Each rear corner of a delivery robot's roof has a blue marker light, and this is its window: it closes the opening over its LEDs, sits flush with the skin, and keeps out rain and spray. Measured from the skin's flat side and rear faces, which meet in a 35 mm radius, the opening runs 72.2 mm along each; it rises 19.2 mm above the top edge of a 2 mm acrylic band whose outer face is flush with the skin. From that edge up the roof's skin leans in by 3°, and elastic sealant needs 2.2 mm between lens and roof. The lamp's circuit board comes within 11 mm of the skin, nothing but its own weight and a passing hand loads the lens, and 600 are needed a year.

Taking the sealant gap off the opening leaves a strip 70 mm along each face and 17 mm high. It is 3 mm thick and follows the corner, with its upper ends rounded at 6 mm. Its outer and inner faces lean in by 3° from the band's top edge up, as the roof does: the upper edge of an upright strip would stand 17 × tan 3° = 0.9 mm proud of the skin.

A butt joint on the band's 2 mm edge would be weak, so a tongue 4 mm thick goes down behind the band. It overlaps the band by 16 mm, rises 8 mm behind the strip, and stops 2 mm short of the strip's ends. Its inner face lies 6 mm inside the skin, which leaves 5 mm to the circuit board.

Both arms are equally long, so one shape serves the left and right corners. At 600 a year I print it in tinted resin, upright: the colour is in the material, and the stepped section needs no tool.

CAD program (build123d, mm):

```python
"""Rear lens, drawn where it sits on the robot's left rear corner.

The skin's side face is at x = 270, its rear face at y = 417, and the band's top edge at z = 822, measured from the ground.
"""

import functools
import math
from build123d import *

HALF_W, FRONT_Y, REAR_Y = 270, -486, 417
BOW_R, FRONT_R, REAR_R = 700, 55, 35
WALL, DRAFT = 3, 3
BAND_TOP = 822
BAND_T = 2
LENS_H, LENS_END_R = 17, 6
FRONT_LENS_ARC, FRONT_LENS_Y, REAR_LENS_REACH = 172, -378, 70


@functools.cache
def plan(grow=0):
    """The body's outline, with its bowed front."""
    with BuildSketch() as shape:
        with Locations((0, REAR_Y + grow)):
            Rectangle(2 * (HALF_W + grow), 2 * BOW_R, align=(Align.CENTER, Align.MAX))
        with Locations((0, FRONT_Y + BOW_R)):
            Circle(BOW_R + grow, mode=Mode.INTERSECT)
        fillet([v for v in shape.vertices() if v.Y < 0 and abs(v.X) > 1], FRONT_R + grow)
        fillet(shape.vertices().group_by(Axis.Y)[-1], max(REAR_R + grow, 8))
    return shape.sketch


def on_bow(arc, z):
    """A place on the front face, arc from its middle: x across, y up, z outward."""
    across, out = math.sin(arc / BOW_R), math.cos(arc / BOW_R)
    return Plane((BOW_R * across, FRONT_Y + BOW_R * (1 - out), z), x_dir=(out, across, 0), z_dir=(across, -out, 0))


def outline(points, plane=Plane.XY, radius=0):
    """A third number after a point rounds that corner."""
    with BuildSketch(plane) as shape:
        Polygon(*[p[:2] for p in points], align=None)
        for u, v, r in [p for p in points if len(p) == 3]:
            fillet(shape.vertices().sort_by_distance((u, v, 0))[0], r)
        if radius:
            fillet(shape.vertices(), radius)
    return shape.sketch


def wall(outer, inner):
    """The strip between two insets of the body's outline."""
    return plan(-outer) - plan(-inner)


def between(y0, y1, x0=-300, x1=300):
    return outline([(x0, y0), (x1, y0), (x1, y1), (x0, y1)])


def slab(sketch, z0, z1, mode=Mode.ADD):
    extrude(sketch.moved(Pos(0, 0, z0)), z1 - z0, dir=(0, 0, 1), mode=mode)


def beyond_arc(arc, y):
    """The left front corner, from arc along the bow back to y."""
    inner, outer = (on_bow(arc, 0).from_local_coords((0, 0, out)) for out in (-40, 20))
    return outline([(inner.X, inner.Y), (outer.X, outer.Y), (300, outer.Y), (300, y), (inner.X, y)])


def lens_region(front, more):
    if front:
        return beyond_arc(FRONT_LENS_ARC - more, FRONT_LENS_Y + more)
    return between(REAR_Y - REAR_LENS_REACH - more, 450, HALF_W - REAR_LENS_REACH - more, 300)


def lens_strip(front, outer, inner, more=0, end_r=LENS_END_R):
    with BuildPart() as strip:
        slab(wall(outer, inner) & lens_region(front, more), BAND_TOP, BAND_TOP + LENS_H + more)
        fillet([e for e in strip.edges().group_by(Axis.Z)[-1].filter_by(GeomType.LINE) if abs(e.length - inner + outer) < 0.01], end_r)
    return strip.part


def leaning(inset):
    """The body's outline, inset, leaning in like the roof from the band's top edge up."""
    with BuildPart() as body:
        slab(plan(-inset), BAND_TOP, BAND_TOP + LENS_H)
        draft([f for f in body.faces() if abs(f.normal_at().Z) < 0.1], Plane.XY.offset(BAND_TOP), DRAFT)
    return body.part


front = False

with BuildPart() as lens:
    add(lens_strip(front, -2, 2 * WALL))  # upright and too thick; the next line trims it flush with the roof
    add(leaning(0) - leaning(WALL), mode=Mode.INTERSECT)
    slab(wall(BAND_T, 2 * WALL) & lens_region(front, -2), BAND_TOP - 16, BAND_TOP + 8)

result = lens.part
```
